Nine highly tightened bolts clamp a robot's cast aluminium arm to its elbow gearbox, and the joint holds by friction alone. Their heads must not sink into the casting.

Requirements for the piece under the heads:

- Bolts are M10, class 12.9, evenly spaced on an 82 mm circle, with heads 16 mm across. Each is drawn to 38 kN.
- It lies on the flat floor of a round pocket 106 mm in diameter, centred on that circle. The floor is A356-T6.
- The pocket is open above the floor, and cables pass over the heads.
- The preload must last through years of reversing torque, up to 1,020 N m.
- 300 a year.

Pressure under the heads settles the material. A 16 mm head round an 11 mm hole bears on 106 mm², so 38 kN makes 358 MPa. Cast aluminium would creep under that, and mild steel at 235 MPa would yield too. Wear steel of 450 HB carries it easily.

One ring serves all nine bolts, where loose washers could be forgotten or mixed up. At 4.76 mm thick it spreads each load at about 45° over its full width of 22 mm, and the casting sees some 100 MPa.

The outside is 104 mm, which drops into the pocket with 1 mm all round. The bore is 60 mm, so the ring is as wide inside the bolt circle as outside, 11 mm each way, and doesn't tip under load.

The shape is flat with plain holes, so it is laser cut from plate and needs no machining of hard steel.

CAD program (CadQuery, mm):

```python
"""Elbow ring."""

import cadquery as cq

CLEAR_D = {3: 3.4, 4: 4.5, 5: 5.5, 6: 6.6, 8: 9, 10: 11, 12: 13.5}
REDUCER_3 = dict(out_pcd=82, out_count=9, out_screw=10)

HUB_RING_T = 4.76
HUB_RING_PLAY = 2
hub = dict(opening=106, reducer=REDUCER_3)

rim, r = (hub["opening"] - HUB_RING_PLAY) / 2, hub["reducer"]
ring = (
    cq.Workplane("XY")
    .circle(rim)
    .circle(r["out_pcd"] - rim)
    .polarArray(r["out_pcd"] / 2, 0, 360, r["out_count"])
    .circle(CLEAR_D[r["out_screw"]] / 2)
    .extrude(HUB_RING_T)
)

result = ring
```
